A drone's computer and radio give off 11 W into one finned heat sink. This part holds a fan over the fins and takes its air out of the craft.

Datum: middle of the sink's width, front end of its fins, top of its base; y runs to the tail.

- Fins: 30 mm wide, 10 mm high, y 0 to 43, running lengthwise.
- Fan: 30 x 30 x 7 mm, over y 0 to 30, blowing down. Screw holes on a 24 mm square; its lead leaves forward at x 10.8.
- The sink's base is 45 mm wide and as long as the fins, with M2.5 threads at x ±19.5, y 19.25. Screw heads 4.7 mm wide stand on it at x ±19.5, y 9.5 and 29.
- Outlet: a walled opening in the floor, 30.6 mm wide inside, from y 44.4 back to the tail wall at y 57. Its walls end 0.3 mm below the datum.
- The cover above is 22 mm up over the fan and 15 mm over the outlet.
- A plate 17 to 19 mm up has a notch for the duct, 37.2 mm wide and open to the rear, with its front edge at y -1.9.
- All the fan's air must pass the fins.
- 1,000 a year, as light as possible.

Air takes the easiest way, so the duct has to close every path except the one along the fins. I make it one open-bottomed moulding in ASA with 1.2 mm walls, drafted so that a single core forms the inside and all the holes.

At the front it is a box round the fan, 30.6 mm wide inside, with a wall just ahead of the fins. The fan hangs from the roof on four tapping screws and draws through a 28 mm hole. Behind the fan the roof drops to 0.3 mm above the fin tips, so little air can skip over them. Past the fins, an 8 mm slope at 45 degrees turns the flow down into the outlet, whose side walls stand right under the duct's. The duct's rear wall ends 0.7 mm short of the tail wall, and warm air would leak back into the craft there. A strip of foam tape, 2 mm wide and 1 mm thick, runs across the back of that wall along its lower edge and closes the gap; the tail wall squeezes it to 0.7 mm.

Two ears, 1.2 mm thick, take the M2.5 screws into the sink. A 2 mm slot, open at the rim, lets the fan's lead out, so the fan can be fitted with its plug on. Fan and duct then go in as one unit.

The moulding alone would not send all the air past the fins. The front wall hangs 0.3 mm ahead of the sink, which leaves a gap of 9 mm² along its rim, and the slot is open for 10 mm below the fan, another 19 mm². Once the duct is screwed down, and before the plate above covers its front, a bead of silicone closes both: 31 mm along the front rim, and the whole slot round the lead. It is a neutral-curing silicone, since the acetic kind gives off acid that attacks the electronics. To change the fan, the bead is cut and laid anew. Tape and silicone go on at assembly, so the model below is the bare moulding.

The model, in build123d:

```python
"""Air duct. Carries the fan, and leads all its air along the fins to the outlet in the tail's floor.

Drawn in the craft's coordinates: the brief's datum lies at (0, 65, 67).
"""

import math
from build123d import *

CORNERS = [(1, -1), (-1, -1), (-1, 1), (1, 1)]  # front right, front left, rear left, rear right
SINK_Z = 64.5
SINK_W = 45
SINK_YS = (65, 108)
SINK_BASE = 2.5
SINK_H = 12.5
SINK_SCREW_X = 19.5
SINK_SCREW_YS = (74.5, 94)
FAN_SIZE, FAN_H, FAN_PITCH, FAN_PLAY = 30, 7, 24, 0.3
DUCT_WALL, DUCT_END_Y, DUCT_TURN, DUCT_EAR, FAN_LEAD_X = 1.2, 121.3, 8, 7, 10.8  # foam tape fills the last 0.7 to the tail wall
CLEAR = {2: 2.2, 2.5: 2.7, 3: 3.2, 4: 4.3}
TAPPING_CLEAR = 2.4
CUT = Mode.SUBTRACT


def slope(degrees):
    return math.tan(math.radians(degrees))


def grid(w, h, x=0, y=0):
    """The four corners of a hole pattern."""
    return [(x + sx * w / 2, y + sy * h / 2) for sx, sy in CORNERS]


def mirrored(half):
    """A whole outline from its right half."""
    return [*half, *[(-x, y) for x, y in reversed(half)]]


def across(y):
    """The plane across the craft at y: its x is x, its y is z, and it looks toward the nose."""
    return Plane.XZ.offset(-y)


def outline(points, radius=0):
    """A polygon with rounded corners."""
    with BuildSketch(mode=Mode.PRIVATE) as sketch:
        with BuildLine():
            Polyline(*points, close=True)
        make_face()
        if radius:
            fillet(sketch.vertices(), radius)
    face = sketch.face()
    return face if face.normal_at().Z > 0 else -face


def rods(places, d, start, end, plane=Plane.XY, draft=0):
    """Pins or holes at places on a plane, from start to end along its normal; d holds at the start, and draft narrows them toward the end."""
    length = abs(end - start)
    feet = [Plane(plane.from_local_coords((u, v, start)), x_dir=plane.x_dir, z_dir=plane.z_dir * (end - start)) for u, v in places]
    return [Solid.make_cone(d / 2, d / 2 - length * slope(draft), length, f) if draft else Solid.make_cylinder(d / 2, length, f) for f in feet]


DUCT_SCREWS = [(s * SINK_SCREW_X, sum(SINK_SCREW_YS) / 2) for s in (1, -1)]
DUCT_Z, FAN_Y, FAN_Z = SINK_Z + SINK_BASE, SINK_YS[0] + FAN_SIZE / 2, SINK_Z + SINK_H + FAN_PLAY
DUCT_X = FAN_SIZE / 2 + FAN_PLAY  # half its width inside, at the rim
FAN_SCREWS = grid(FAN_PITCH, FAN_PITCH, y=FAN_Y)


def duct_body(wall):
    """A box round the fan, a tunnel over the fins, and a slope that turns the air down. Without a wall it is the room inside."""
    front, step, rear = SINK_YS[0] - FAN_PLAY - wall, FAN_Y + FAN_SIZE / 2 + FAN_PLAY + wall, DUCT_END_Y - DUCT_WALL + wall
    low, high, turn = FAN_Z + wall, FAN_Z + FAN_H + wall, DUCT_TURN + 0.6 * wall
    with BuildPart(mode=Mode.PRIVATE) as body:
        with BuildSketch(Plane.XY.offset(DUCT_Z)):
            with Locations((0, (front + rear) / 2)):
                RectangleRounded(2 * (DUCT_X + wall), rear - front, 0.5 + wall)
        extrude(amount=high - DUCT_Z, taper=0.6)
        behind = [(step - 0.1, high + 1), (step, low), (rear - turn, low), (rear + 1, low - turn - 1), (rear + 1, high + 1)]
        extrude(Plane.YZ * outline(behind), amount=SINK_W, both=True, mode=CUT)
    return body.part


def duct_skin():
    with BuildPart(mode=Mode.PRIVATE) as skin:
        add(duct_body(DUCT_WALL))
        with BuildSketch(Plane.XY.offset(DUCT_Z)):
            with Locations((0, DUCT_SCREWS[0][1])):
                RectangleRounded(SINK_W + 1, DUCT_EAR, 2)
        extrude(amount=DUCT_WALL)
    return skin.part


def duct_room():
    top = FAN_Z + FAN_H
    with BuildPart(mode=Mode.PRIVATE) as room:
        add(duct_body(0))
        add(rods([(0, FAN_Y)], FAN_SIZE - 2, top - 1, top + 2) + rods(FAN_SCREWS, TAPPING_CLEAR, top - 1, top + 2) + rods(DUCT_SCREWS, CLEAR[2.5], DUCT_Z, DUCT_Z + 2))
        slot = mirrored([(1, DUCT_Z), (0.8, FAN_Z + 2)])  # for the fan's lead; silicone closes it and the front rim at assembly
        extrude(Pos(FAN_LEAD_X, 0, 0) * across(SINK_YS[0]) * outline(slot), amount=3)
    return room.part


with BuildPart() as duct:
    add(duct_skin())
    add(duct_room(), mode=CUT)

result = duct.part
```
